This is the outer link of a palletizing arm. Datum: elbow axis, z = 0 in the arm's middle plane and rising toward the near side, x pointing away from the wrist, y up when the link is level.

- Elbow: a reducer turns the link. Its 284 mm body and 325 mm collar sit in the link, collar face at z = 144, sixteen M12 on a 305 mm circle. It ends at z = 223. The carrier's face is at z = 92.
- Wrist: pivot at x = −1,550, z = 0, between fork cheeks 138 mm apart. Two tapered bearings, 100 mm outside, backs 26 mm either side of z = 0.
- Stops: buffers at radius 214, z = 106 to 142, meet the link 60° from +x toward +y.
- A harness with four clamps (M6, 33 mm apart) comes in on the near side and leaves on the far side near x = −1,080.
- The reducer needs a grease inlet and a vent.
- The gauge that masters the elbow has an 8 mm pin, which enters the hub from outside at z = 116, 226° from +x. An M6 earth screw sits beside the last clamp. Eleven M8 threads on the near side take brackets.

Peak elbow torque is 12,250 N·m; each waist swing also bends the link sideways. Dusty hall. 400 a year; weight counts.

The link must step from a root beside the carrier to a tip in the middle plane, and stay light. A cored ductile iron sand casting does this in one piece: a closed box with 10 mm walls, deepest near the elbow.

At x = −350 the box is about 207 mm high and 169 wide, and the first window takes 95 mm out of its near wall. With rounded corners that leaves a section modulus of about 363 cm³. There 12,250 × 1,200 / 1,550 = 9,500 N·m bends it by about 26 MPa.

The harness runs inside the box. Two rounded windows in the near wall let it in and give access to the clamp inside. The exit in the far wall is only about 128 × 54 mm, because every swing works at its ends.

The hub's face stands at z = 96, 4 mm clear of the carrier. A 44 mm wide lug on the hub meets the buffers. The tongue is 124 mm wide, which leaves 7 mm to each cheek. Its bearing seats are ground in one holding, so the two bearings line up. Two M12 ports in the near wall, over the hub, take grease and let air out.

The part in CadQuery (millimetres):

```python
"""Forearm."""

import math
import cadquery as cq

FOREARM_L = 1550
DRAFT, STOCK, LEAD_IN = 1.5, 3, 1
PRESS = 0.04
PITCH = {6: 1, 8: 1.25, 12: 1.75}  # ISO 261
DRILL_POINT, HSS_POINT = 140, 118

# the elbow's reducer; lengths run from the output flange's face into the unit
REDUCER_BODY, REDUCER_COLLAR = 284, 325
COLLAR_TO, BODY_TO, REDUCER_L = 58, 100, 137
COLLAR_BOLTS, COLLAR_CIRCLE = 16, 305
GAUGE_PIN, GAUGE_DEPTH = 8, 10  # the elbow is mastered by a gauge with two pins, one in a reamed hole of each of its two links
HUB_GAP = 10
HUB_R = 180
SHOULDER_FACE, ELBOW_FACE = 66, 86  # the reducers' flange faces, from the arm's plane
TONGUE = 62
EYE_R = 76
CUP = 100  # ISO 355 32013
SHOULDER = 26  # from the middle to the back of each cup
RIB = 91  # the bore between the cups: the bearing's abutment diameter, which clears its cage
HUB = [(0, HUB_GAP - STOCK), (HUB_R - 2, HUB_GAP - STOCK), (HUB_R, SHOULDER_FACE), (174, 104, 50), (150, 160, 24), (0, 160)]
FOREARM_ROWS = [(-1555, -64, 44, -57, 57, 14), (-1430, -48, 70, -57, 60, 16), (-1270, -22, 103, -46, 96, 18), (-1080, -1, 130, -19, 138, 20),
                (-890, 7, 151, 14, 180, 20), (-700, 7, 168, 51, 221, 20), (-530, 3, 184, 88, 258, 20), (-350, -7, 200, 128, 297, 20),
                (-265, -22, 208, 143, 315, 20), (-175, -63, 213, 155, 328, 20), (-90, -122, 209, 161, 337, 20), (0, -163, 180, 165, 340, 20),
                (65, -166, 120, 165, 339, 20), (108, -148, 36, 168, 336, 20), (130, -118, -48, 176, 328, 20)]
FOREARM_WALL = 10
ELBOW_STOP_R = (192, 236)
ELBOW_STOP_W = 44
ELBOW_STRIKER = 60
ELBOW_STRIKER_Z = (112, 146)
FOREARM_WINDOWS = [(-287, 108, 196, 100), (-775, 92, 146, 70)]  # middle, length, height
FOREARM_BOSSES = [(-8, 136), (-57, -86)]
FOREARM_EXIT = (-1080, 64, 130, 56)  # in the far wall; it is short, as the load twists the shank to and fro with every swing
CLAMP_W, CLAMP_SCREWS = 50, 33  # a split clamp of DIN 3015-1, and the distance between its two M6
CLAMP_L = 30
EARTH_EAR = 22  # a clamp's pad is so much longer where it also takes an earth screw


def polar(r, angle, about=(0, 0)):
    return (about[0] + r * math.cos(math.radians(angle)), about[1] + r * math.sin(math.radians(angle)))


def grid(xs, ys):
    return [(x, y) for x in xs for y in ys]


def both(v):
    return (-v, v)


def up(z, at=(0, 0), turn=0):
    return cq.Plane((*at, z), (*polar(1, turn), 0), (0, 0, 1))


def down(z, at=(0, 0), turn=0):
    return cq.Plane((*at, z), (*polar(1, turn), 0), (0, 0, -1))


def radial(r, angle, z, about=(0, 0)):
    """A plane that looks away from an upright axis."""
    return cq.Plane((*polar(r, angle, about), z), (0, 0, 1), (*polar(1, angle), 0))


def above(plane, z):
    return cq.Plane(plane.toWorldCoords((0, 0, z)), plane.xDir, plane.zDir)


def back(plane, z=0):
    """The plane at z above plane that looks the other way."""
    return cq.Plane(plane.toWorldCoords((0, 0, z)), plane.xDir, plane.zDir * -1)


def spun(profile, on=up(0)):
    """A round body from points (r, z), or (r, z, corner radius)."""
    section = cq.Face.makeFromWires(cq.Wire.makePolygon([(p[0], 0, p[1]) for p in profile], close=True))
    for r, z, radius in (p for p in profile if len(p) == 3):
        corner = min(section.Vertices(), key=lambda v: math.hypot(v.X - r, v.Z - z))
        section = section.fillet2D(radius, [corner])
    solid = cq.Solid.revolve(section, 360.0, cq.Vector(0, 0, 0), cq.Vector(0, 0, 1))
    return cq.Workplane(obj=solid.moved(cq.Location(on)))


def row_at(rows, x):
    """The row at x, on curves that pass through the given rows and never overshoot them."""
    rates = [[(v - u) / (b[0] - a[0]) for u, v in zip(a, b)] for a, b in zip(rows, rows[1:])]
    slopes = [rates[0], *([2 * p * q / (p + q) if p * q > 0 else 0 for p, q in zip(a, b)] for a, b in zip(rates, rates[1:])), rates[-1]]
    k = max(i for i in range(len(rows) - 1) if i == 0 or rows[i][0] <= x)
    h = rows[k + 1][0] - rows[k][0]
    t = (x - rows[k][0]) / h
    return [(1 + 2 * t) * (1 - t) ** 2 * a + t * (1 - t) ** 2 * h * p + t * t * (3 - 2 * t) * b + t * t * (t - 1) * h * q
            for a, b, p, q in zip(rows[k], rows[k + 1], slopes[k], slopes[k + 1])]


def inside(rows, wall, x0, x1):
    """The rows of the room that leaves a wall, from x0 to x1."""
    room = []
    for x in (x0, *(r[0] for r in rows if x0 + 30 < r[0] < x1 - 30), x1):
        here, ahead = row_at(rows, x), row_at(rows, x + 1)
        room.append((x, *(here[i] + wall * math.hypot(1, ahead[i] - here[i]) * (1 if i % 2 else -1) for i in range(1, 5)), max(here[5] - wall, 10)))
    return room


def beam(rows):
    """A smooth body along X through rounded sections, whose flanks lean in from the middle of their height."""
    sections = []
    for x, y0, y1, z0, z1, r in rows:
        mid, lean = (z0 + z1) / 2, (z1 - z0) / 2 * math.tan(math.radians(DRAFT + 1))
        points = [(y0, mid), (y0 + lean, z0), (y1 - lean, z0), (y1, mid), (y1 - lean, z1), (y0 + lean, z1)]
        section = cq.Face.makeFromWires(cq.Wire.makePolygon([(x, y, z) for y, z in points], close=True))
        sections.append(section.fillet2D(r, [v for v in section.Vertices() if abs(v.Z - mid) > 1]).outerWire())
    return cq.Workplane(obj=cq.Solid.makeLoft(sections))


def blend(body, tool, r):
    """Joins a tool to the casting, with a fillet along the seam."""
    rims = cq.Compound.makeCompound(body.edges().vals() + tool.edges().vals())

    def on_seam(edge):
        middle = cq.Vertex.makeVertex(*edge.positionAt(0.5).toTuple())
        return middle.distance(tool.val()) < 0.01 < middle.distance(rims)

    return body.union(tool).edges().filter(on_seam).fillet(r).clean()


def face(on, d):
    """The top of a round boss, taken down to the plane."""
    return [cq.Workplane(on).circle(d / 2).extrude(STOCK + 1).val()]


def bored(profile, on, spots):
    tool = spun(profile).val()
    return [tool.moved(cq.Location(on) * cq.Location((x, y, 0))) for x, y in spots]


def seat(on, d, depth, fit=False, spots=((0, 0),)):
    """A round pocket; one that fits has a lead-in."""
    r = d / 2
    mouth = [(r, -LEAD_IN), (r + LEAD_IN + 0.5, 0.5)] if fit else [(r, 0.5)]
    return bored([(0, -depth), (r, -depth), *mouth, (0, 0.5)], on, spots)


def stepped(on, d, wide, drill, depth, spots, point):
    """A drilled hole that is opened to d as deep as wide."""
    tip = drill / 2 / math.tan(math.radians(point / 2))
    return bored([(0, -depth - tip), (drill / 2, -depth), (drill / 2, -wide), (d / 2, -wide), (d / 2, 0.5), (0, 0.5)], on, spots)


def reamed(on, d, depth, spots=((0, 0),), point=DRILL_POINT):
    return stepped(on, d, depth, d - 0.3, depth + 0.5, spots, point)


def tapped(on, m, thread, spots=((0, 0),), depth=None, point=DRILL_POINT):
    return stepped(on, m, thread, round(m - PITCH[m], 1), depth or thread + 3 * PITCH[m], spots, point)


def tongue_cuts(at):
    cuts = []
    for on in (up(0, at), down(0, at)):
        cuts += face(above(on, TONGUE), 2 * EYE_R)
        cuts += seat(above(on, TONGUE), CUP - PRESS, TONGUE - SHOULDER, fit=True)
        cuts += seat(above(on, SHOULDER), RIB, SHOULDER + 0.5)
    return cuts


def tongue_core(at):
    rib, cup, shoulder = RIB / 2 - STOCK, CUP / 2 - STOCK, SHOULDER + STOCK
    half = [(rib - 0.5, 0), (rib + 0.5, shoulder), (cup - 1, shoulder), (cup, TONGUE + STOCK + 2), (cup - 2, TONGUE + 40), (0, TONGUE + 40)]
    return spun([(r, -z) for r, z in half[:0:-1]] + half, up(0, at))


def hub_cuts(on):
    """The seat of a reducer's case in a link; on is the reducer's flange face."""
    bolts = [polar(COLLAR_CIRCLE / 2, 360 * k / COLLAR_BOLTS) for k in range(COLLAR_BOLTS)]
    return [*face(back(on, HUB_GAP), 2 * HUB_R + 4),
            *seat(back(on, HUB_GAP), REDUCER_COLLAR + 4, COLLAR_TO - HUB_GAP),
            *seat(back(on, COLLAR_TO), REDUCER_BODY, BODY_TO + 3 - COLLAR_TO, fit=True),
            *tapped(back(on, COLLAR_TO), 12, 24, bolts)]


def hub_core(on):
    return spun([(0, -40), (160, -40), (162, 4), (160, COLLAR_TO - STOCK), (139, COLLAR_TO - STOCK), (137, BODY_TO), (132, BODY_TO),
                 (130, REDUCER_L + 7, 6), (0, REDUCER_L + 7)], on)


def clamp_pad(on, height, ear=0):
    """A cast pad for a cable clamp; the cable runs along the plane's X."""
    r = 8
    return (cq.Workplane(above(on, -height)).center(0, ear / 2)
            .rect(CLAMP_L + 4 - 2 * r, CLAMP_W + 3 + ear - 2 * r).offset2D(r)
            .extrude(height + STOCK, taper=DRAFT))


def clamp_cuts(on, ear=0, as_cast=False):
    cuts = []
    if not as_cast:
        cuts.append(cq.Workplane(on).center(0, ear / 2).rect(CLAMP_L + 6, CLAMP_W + 5 + ear).extrude(STOCK + 1).val())
    spots = grid([0], both(CLAMP_SCREWS / 2))
    if ear:
        spots.append((0, (CLAMP_W + EARTH_EAR) / 2))
    return cuts + tapped(on, 6, 13, spots)


ELBOW_ON = up(ELBOW_FACE)
ELBOW_ZERO = 226
ELBOW_GAUGE_Z = 116


def forearm_pad(x, y, proud, turn=0):
    return up(round(row_at(FOREARM_ROWS, x)[4]) + proud, (x, y), turn)


INSIDE_CLAMP = up(63, (-775, 92), 180)  # on a pad that stays as cast
FOREARM_CLAMPS = [forearm_pad(0, 0, 4, 175), forearm_pad(-174, 76, 5, 150), INSIDE_CLAMP, down(-62, (-1290, 28), 188)]
FOREARM_EARS, FOREARM_GREASE = (0, 0, 0, EARTH_EAR), radial(EYE_R - 2, 100, 0, (-FOREARM_L, 0))
FOREARM_PADS = [(forearm_pad(-595, 120, 6), grid([0], both(22))), (forearm_pad(-1290, 36, 6), grid([0], both(22))),
                (forearm_pad(-100, 144, 9), grid(both(28), both(24))), (forearm_pad(84, -105, 7), [polar(20, 120 * k) for k in range(3)])]
FOREARM_PORTS = up(322), [(-12, -104), (84, -48)]  # the elbow's grease inlet, and the vent for its first filling


def forearm_skin():
    skin = beam(FOREARM_ROWS).union(spun(HUB, ELBOW_ON))

    r0, r1 = 150, ELBOW_STOP_R[1]
    z0, z1 = ELBOW_STRIKER_Z
    stop = (cq.Workplane(up(z0, turn=ELBOW_STRIKER)).center((r0 + r1) / 2, 0)
            .rect(r1 - r0 - 12, ELBOW_STOP_W - 12).offset2D(6)
            .extrude(z1 - z0, taper=DRAFT)
            .faces("|Z").edges().fillet(3))
    skin = blend(skin, stop, 4)

    r, h = EYE_R - 2, TONGUE + STOCK
    rim = r - h * math.tan(math.radians(DRAFT))
    skin = blend(skin, spun([(0, -h), (rim, -h), (r, 0), (rim, h), (0, h)], up(0, (-FOREARM_L, 0))), 3)

    a, b, c, d = (cq.Workplane(above(on, -14)) for on, _ in FOREARM_PADS)
    for outline in (a.slot2D(44 + 28, 28, 90), b.slot2D(44 + 28, 28, 90), c.rect(56, 48).offset2D(14), d.polygon(3, 40).offset2D(14)):
        skin = blend(skin, outline.extrude(14, taper=6).faces(">Z").edges().fillet(2), 5)

    for k in (0, 1, 3):
        skin = blend(skin, clamp_pad(FOREARM_CLAMPS[k], 22, FOREARM_EARS[k]), 3)

    boss = cq.Workplane(up(52, (-1420, 7))).circle(20).extrude(17, taper=6).faces(">Z").edges().fillet(3)
    skin = blend(skin, boss, 4)
    for at in FOREARM_BOSSES:
        boss = cq.Workplane(above(forearm_pad(*at, 6), -12)).circle(19).extrude(12, taper=6).faces(">Z").edges().fillet(2)
        skin = blend(skin, boss, 3)
    return skin


def forearm_room():
    room = beam(inside(FOREARM_ROWS, FOREARM_WALL, -1474, 104))
    room = room.cut(spun([(0, 0), (HUB_R + 2, 0), (HUB_R, 100, 60), (156, 163, 24), (0, 163)], ELBOW_ON))
    for x, y, length, height in FOREARM_WINDOWS:
        wall = row_at(FOREARM_ROWS, x)[4]
        room = room.union(cq.Workplane(up(wall - 50, (x, y))).slot2D(length + 2, height + 2).extrude(110, taper=DRAFT))
    x, y, length, height = FOREARM_EXIT
    room = room.union(cq.Workplane(down(30, (x, y))).slot2D(length, height).extrude(115, taper=DRAFT))
    for at in FOREARM_PORTS[1]:
        room = room.cut(cq.Workplane(down(350, at)).circle(28).extrude(120, taper=DRAFT))
    for on, ear in zip(FOREARM_CLAMPS, FOREARM_EARS):
        room = room.cut(clamp_pad(above(on, -STOCK), 22, ear))
    return room


FOREARM_CUTS = [*hub_cuts(ELBOW_ON), *tongue_cuts((-FOREARM_L, 0))]
# the way for grease through the tongue's rim to the room between its two bearings
FOREARM_CUTS += tapped(FOREARM_GREASE, 12, 15, depth=34, point=HSS_POINT)
for on, ear in zip(FOREARM_CLAMPS, FOREARM_EARS):
    FOREARM_CUTS += clamp_cuts(on, ear, as_cast=on is INSIDE_CLAMP)
for on, spots in FOREARM_PADS:
    FOREARM_CUTS += tapped(on, 8, 10, spots)
FOREARM_CUTS += reamed(radial(HUB_R - 1, ELBOW_ZERO, ELBOW_GAUGE_Z), GAUGE_PIN, GAUGE_DEPTH, point=HSS_POINT)
FOREARM_CUTS += seat(above(FOREARM_PORTS[0], 20), 38, 20, spots=FOREARM_PORTS[1])
FOREARM_CUTS += tapped(FOREARM_PORTS[0], 12, 16, FOREARM_PORTS[1], depth=95)

arm = forearm_skin().cut(forearm_room()).cut(hub_core(ELBOW_ON)).cut(tongue_core((-FOREARM_L, 0)))

result = cq.Workplane(obj=arm.val().cut(*FOREARM_CUTS).clean())
```
